The upper arm of a reception robot is a hollow limb in two halves; this is the rear half of the right arm. The halves have the same outline, and the left arm is a mirror image.

Datum: x outward from the robot's middle, z up from the floor, seam plane y = 0, this half on the -y side.

- Outer line and half depth: x 264, 40 at z = 975; 271, 42.5 at 1,070; 277, 50 at 1,150; 260, 52.5 at 1,191; 222, 51 at 1,206. The inner line bends round the armpit at x 178, z 1,075, with a 6 mm radius.
- It meets the front half at the seam.
- Plugs close both ends. Their lips end at x = 182.9 (shoulder) and z = 991.4 (elbow). Behind each lip is a rim about 12 mm wide, made to suit this half's inside.
- A hex key must reach a set screw along y at x = 189.5, z = 1,155.
- A slipping drive limits the load in the arm's swing to 6 N m. White gloss; 150 a year.

What is wanted is a light, smooth half-shell with no undercut. Formed ABS does that. Because front and back share an outline, the form for this half also makes the left arm's front, so two forms cover all four shells.

The wall is 2.5 mm. Once bonded, the limb is a closed tube about 80 mm across, and 6 N m stresses it by only some 0.5 MPa. The wall is there for handling and a flat gloss.

The shell stops 0.1 mm short of both plug lips, at x = 183 and z = 991.5, so the lips set its place and hide its cut edges. At the seam it is trimmed 0.075 mm short of the plane. With the same on the other half, that leaves a 0.15 mm glue line.

A 6 mm hole at the set screw lets the key in. It is on the back, where visitors rarely look, and lets the finished arm come off whole.

The part in CadQuery (millimetres):

```python
"""Right upper arm back."""

import math
import cadquery as cq

WALL = 3
DRAFT = 0.06  # lean of the shells at their side seam
ARMHOLE_X, ARM_GAP = 181, 0.5  # the shoulder's skin runs on across a hairline, at which the arm swings
SHOULDER_Z = 1155
ARM_X = ARMHOLE_X + ARM_GAP
FLANGE_T = 16
KEY_HOLE = 6
UPPER_ARM = ((975, 264, 40), (1025, 268, 41.5), (1070, 271, 42.5), (1100, 273, 43), (1118, 274.5, 43.5), (1134, 276, 47.5), (1150, 277, 50), (1174, 272, 52),
             (1191, 260, 52.5), (1202, 243, 52), (1206, 222, 51), (1206, 196, 51), (1210, 165, 60))
ROOT_FULLNESS = 0.3  # at its root it fills out to the armhole's outline
ARMPIT, ARMPIT_R = (178, 1075), 6  # middle and radius of the bend in its inner line
ARM_WALL, ARM_GLUE = 2.5, 0.15
ELBOW_X, ELBOW_D = 222, 79
ELBOW_TOP = 990
PLUG_LIP = 1.5


def ease(low, high, value):
    t = min(max((value - low) / (high - low), 0), 1)
    return t * t * (3 - 2 * t)


def at_most(value, limit, soft):
    return limit - soft * math.log1p(math.exp((limit - value) / soft))


def body_point(row, turn):
    """A point of the body's front half: an ellipse with draft at the seam, drawn in toward the shoulders."""
    width, depth, z = row
    past, turn = max(-turn, turn - math.pi, 0), min(max(turn, 0), math.pi)
    rise = math.sin(turn) - past
    x = (width - DRAFT * depth * rise * abs(math.cos(turn))) * math.cos(turn)
    return cq.Vector(x, -depth * rise * (1 - ease(0, 200, abs(x)) * ease(950, 1090, z) / 4), z)


def arm_point(row, turn):
    """A point of the upper arm's front half: sections like the body's, which fan out round the armpit."""
    x, depth, z = row.toTuple()
    pit = cq.Vector(at_most(x, ARMPIT[0], 6), 0, at_most(z, ARMPIT[1], 15))
    out = cq.Vector(x, 0, z) - pit
    width = (out.Length - ARMPIT_R) / 2
    across, y, _ = body_point((width, depth, 0), turn).toTuple()
    point = pit + out.normalized() * (ARMPIT_R + width + across)
    return point + cq.Vector(0, y * (1 + ROOT_FULLNESS * ease(ELBOW_X + ELBOW_D / 2, ARMPIT[0], x) * math.cos(turn) ** 2), 0)


def stations(rows, count):
    """Rows at even steps on a fair curve through the given ones, each with its slope."""
    curve = cq.Edge.makeSpline([cq.Vector(width, depth, z) for z, width, depth in rows])
    return [(curve.positionAt(k / count), curve.tangentAt(k / count)) for k in range(count + 1)]


def under(point, row, slope, turn, inset):
    """The point that lies inset below the surface."""
    here = point(row, turn)
    inward = (point(row, turn + 0.001) - point(row, turn - 0.001)).cross(point(row + slope * 0.1, turn) - here).normalized()
    return here + inward * inset


def half_section(points):
    return cq.Wire.assembleEdges([
        cq.Edge.makeSpline(points, parameters=list(range(len(points)))),
        cq.Edge.makeLine(points[-1], points[0]),
    ])


def arm_form(inset):
    """The left upper arm's front half as a solid; it runs a little past the seam and both ends."""
    sections = [[under(arm_point, row, slope, j * math.pi / 20, inset) for j in range(-1, 22)] for row, slope in stations(UPPER_ARM, 32)]
    sections[0] = [cq.Vector(p.x, p.y, UPPER_ARM[0][0]) for p in sections[0]]
    sections[-1] = [cq.Vector(UPPER_ARM[-1][1], p.y, p.z) for p in sections[-1]]
    return cq.Workplane(obj=cq.Solid.makeLoft([half_section(points) for points in sections]))


def make_left_upper_arm():
    """The front shell; front and back are bonded to each other over the root and the elbow spigot."""
    return (
        cq.Workplane("XY")
        .box(120, 70, 240, centered=False)
        .translate((ARM_X + PLUG_LIP, -ARM_GLUE / 2 - 70, ELBOW_TOP + PLUG_LIP))
        .intersect(arm_form(0))
        .cut(arm_form(ARM_WALL))
    )


def make_right_upper_arm_back():
    # the key's way to an arm's set screw
    key_way = (
        cq.Workplane("XZ", origin=(ARM_X + FLANGE_T / 2, -57, SHOULDER_Z))
        .circle(KEY_HOLE / 2)
        .extrude(-4 * WALL)
    )
    return make_left_upper_arm().cut(key_way)


result = make_right_upper_arm_back()
```
